We need the strap that holds a prosthetic hand's gauntlet down on a child's forearm. When the child grips, the gauntlet's tail tries to lift with 35 to 71 N.

Measure from the wrist axis, X forward, Z up, Y across. Inside the gauntlet the strap has side walls at Y ±29 and a roof at Z 24.4 that slopes down by 19° on both sides. Three posts with 5.16 mm barrels and 12.7 mm washers stand there: one at X −68 in the middle, and one on each slope at X −85, Y ±17. The rear two can't move, because the cord anchors stand beside them. The gauntlet ends at X −97, and its bridge begins at X −43. A 4 mm foam liner lies between the strap and the arm, with its outer face at Y ±27.5 and, under the roof, at Z 22.

The arm is 47 mm wide and about 45 mm deep. A child must be able to open and close the strap with the other hand. Fifty a year.

The strap must adjust, and must not tear at its posts. Hook-and-loop fabric, 1.5 mm thick and 48 mm wide, does the first without a buckle. It is cut from a roll at least 55 mm wide, since its edges step 7 mm sideways, then pierced with 5.3 mm holes and rolled to its loop.

A straight band centred at X −65.5 would end at X −89.5, only 4.5 mm behind the centres of the rear holes. So both edges step back 7 mm as they climb the walls. That leaves 11.5 mm behind those centres, over two diameters, and keeps the band's full width.

About 4000 mm² lie cemented under the bridge and along both walls; 71 N spread over that is 0.02 MPa, and the clamped holes back it up.

Below the arm the two laps overlap by more than 50 mm. The outer end is rounded. It turns up by 30° with the inner lap's bend, then runs straight on and stands clear as a pull tab.

CAD program (OpenSCAD, mm):

```openscad
// Forearm strap.

$fn = 96;

STRAP_POST_L = 6.35;
BORE = 5.3;
ARM_WASHER = [5.6, 12.7, 1.2];  // SAE No. 10, on the forearm strap: bore, outside, thickness
RAIL_IN = 27.5;
RAIL_R = 7;
BRIDGE_TOP = 28.4;
BRIDGE_UNDER = 22;
BRIDGE_IN = [[RAIL_IN, 9.5, 8], [22.5, 17.8, 8], [10, BRIDGE_UNDER, 8]];
FACET_POST_X = -85;
CROWN_POST_X = -68;
STRAP_T = 1.5;
FLAP_GAP = 0.2;
STRAP_SQUEEZE = 0.3;
ARM_STRAP_X = -65.5;
ARM_STRAP_W = 48;
ARM_STRAP_SETBACK = 7;  // it steps back along the walls, which puts its rear posts 2 diameters from its edge
ARM_STRAP_LIFT = BRIDGE_TOP - BRIDGE_UNDER - STRAP_POST_L + ARM_WASHER[2] - STRAP_SQUEEZE;
ARM_ARCH_R = 5;
ARM_LOOP_LOW = -43.6;
ARM_LOOP_HIGH = 41;
ARM_LOOP_DEPTH = -29;
ARM_LOOP_R = 11;
ARM_INNER_END = -24.5;
ARM_TAB_END = 45.5;
ARM_TAB_ANGLE = 30;
ARM_TAB_RISE = 5.5;
// the slack loop bulges out from under the rails: Z and radius of its two turns
ARM_UNDER_RAIL = [-8.5, 3];
ARM_SHOULDER = [-11.5, 6];

// A path is a list of points; a third number rounds that corner.
function point(p) = [p[0], p[1]];
function radius(p) = len(p) == 3 ? p[2] : 0;
function way(a, b) = let (d = point(b) - point(a)) d / norm(d);
function left_of(u) = [-u[1], u[0]];

// The angle of the corner at b (left is positive), and how far its rounding reaches along each side.
function angle(a, b, c) = let (u = way(a, b), v = way(b, c)) atan2(cross(u, v), u * v);
function reach(a, b, c) = radius(b) * tan(abs(angle(a, b, c)) / 2);

// The points of one corner, rounded.
function bend(a, b, c) =
    radius(b) == 0 ? [point(b)] :
    let (
        r = radius(b),
        u = way(a, b),
        turn = angle(a, b, c),
        inward = left_of(u) * sign(turn),
        centre = point(b) - u * reach(a, b, c) + inward * r,
        steps = max(2, ceil(abs(turn) * $fn / 360))
    )
    [for (i = [0:steps]) let (t = abs(turn) * i / steps) centre + (u * sin(t) - inward * cos(t)) * r];

// A closed outline; a third number rounds that corner.
function outline(points) =
    let (n = len(points))
    [for (i = [0:n - 1]) for (p = bend(points[(i + n - 1) % n], points[i], points[(i + 1) % n])) p];

function reversed(list) = [for (i = [len(list) - 1:-1:0]) list[i]];

// Half an outline, and its mirror image in reverse.
function both_sides(half) =
    concat(half, [for (p = reversed(half)) [for (k = [0:len(p) - 1]) k == 0 ? -p[k] : p[k]]]);

// The path that runs beside this one, gap to its left.
function shifted(path, gap) =
    let (last = len(path) - 1)
    [for (i = [0:last])
        i == 0 ? point(path[0]) + left_of(way(path[0], path[1])) * gap :
        i == last ? point(path[last]) + left_of(way(path[last - 1], path[last])) * gap :
        let (u = way(path[i - 1], path[i]), turn = angle(path[i - 1], path[i], path[i + 1]))
        concat(point(path[i]) + (left_of(u) - u * tan(turn / 2)) * gap, radius(path[i]) - sign(turn) * gap)];

// The section of a sheet that lies between two distances to the left of a path.
function band(path, start, end) = outline(concat(shifted(path, start), reversed(shifted(path, end))));

function liner_path() = both_sides(concat([[RAIL_IN, -RAIL_R]], BRIDGE_IN));

// The forearm strap's outer face inside the gauntlet: it lies on the liner along the walls, and higher under the roof.
function arm_strap_arch() =
    let (roof = shifted(liner_path(), -STRAP_T - ARM_STRAP_LIFT))
    both_sides([
        shifted(liner_path(), -STRAP_T)[1],
        [roof[2][0], roof[2][1], ARM_ARCH_R],
        [roof[3][0], roof[3][1], ARM_ARCH_R]
    ]);

// The forearm strap's outer face: from its inner end across below the arm, under a rail,
// round the gauntlet's inside, and back to the pull tab.
function arm_strap_path() =
    let (
        wall = RAIL_IN + STRAP_T,
        outer = ARM_LOOP_DEPTH - STRAP_T - FLAP_GAP,
        outer_r = ARM_LOOP_R + STRAP_T + FLAP_GAP,
        tab = ARM_LOOP_HIGH - ARM_LOOP_R + outer_r * tan(ARM_TAB_ANGLE / 2)
    )
    concat(
        [
            [ARM_INNER_END, ARM_LOOP_DEPTH],
            [ARM_LOOP_HIGH, ARM_LOOP_DEPTH, ARM_LOOP_R],
            concat(ARM_LOOP_HIGH, ARM_SHOULDER),
            concat(wall, ARM_UNDER_RAIL)
        ],
        arm_strap_arch(),
        [
            concat(-wall, ARM_UNDER_RAIL),
            concat(ARM_LOOP_LOW, ARM_SHOULDER),
            [ARM_LOOP_LOW, outer, outer_r],
            [tab, outer, outer_r],
            [ARM_TAB_END, outer + (ARM_TAB_END - tab) * tan(ARM_TAB_ANGLE)]
        ]
    );

// A profile in x and z, drawn out along y.
module across(width) {
    rotate([90, 0, 0])
        linear_extrude(height = width, center = true)
            children();
}

// A profile in y and z, drawn out along x.
module along(start, end) {
    translate([start, 0, 0])
        rotate([90, 0, 90])
            linear_extrude(height = end - start)
                children();
}

// The room between the forearm strap's two edges, which step back along the straight of each wall.
module arm_strap_reach() {
    path = arm_strap_path();
    low = path[3][1] + reach(path[2], path[3], path[4]);
    high = path[4][1] - reach(path[3], path[4], path[5]);
    edge = both_sides([for (z = [-40, low, high, 40]) [ARM_STRAP_W / 2, z]]);
    across(120)
        polygon([for (p = edge) [ARM_STRAP_X + p[0] - (p[1] > low ? ARM_STRAP_SETBACK : 0), p[1]]]);
}

// Under the heads of the forearm strap's posts: one on each slope and one on the crown.
module gauntlet_post_seats() {
    a = BRIDGE_IN[1];
    b = BRIDGE_IN[2];
    for (side = [1, -1])
        translate([FACET_POST_X, side * (a[0] + b[0]) / 2, (a[1] + b[1]) / 2])
            rotate([-side * atan2(b[1] - a[1], a[0] - b[0]), 0, 0])
                translate([0, 0, BRIDGE_TOP - BRIDGE_UNDER])
                    children();
    translate([CROWN_POST_X, 0, BRIDGE_TOP])
        children();
}

// What is clipped off the pull tab to round it.
module arm_tab_cut() {
    path = arm_strap_path();
    end = path[len(path) - 1];
    half = ARM_STRAP_W / 2 + 1;
    sag = ARM_TAB_RISE - 0.2;
    r = (half * half + sag * sag) / (2 * sag);
    translate([ARM_STRAP_X, end[0], end[1]])
        rotate([ARM_TAB_ANGLE, 0, 0])
            linear_extrude(height = 2 * (STRAP_T + 0.1), center = true)
                difference() {
                    translate([-half, -ARM_TAB_RISE])
                        square([2 * half, ARM_TAB_RISE + 2]);
                    translate([0, -0.2 - r])
                        circle(r, $fn = 360);
                }
}

difference() {
    intersection() {
        along(-100, 0)
            polygon(band(arm_strap_path(), 0, STRAP_T));
        arm_strap_reach();
    }
    arm_tab_cut();
    gauntlet_post_seats()
        cylinder(r = BORE / 2, h = 16, center = true);
}
```
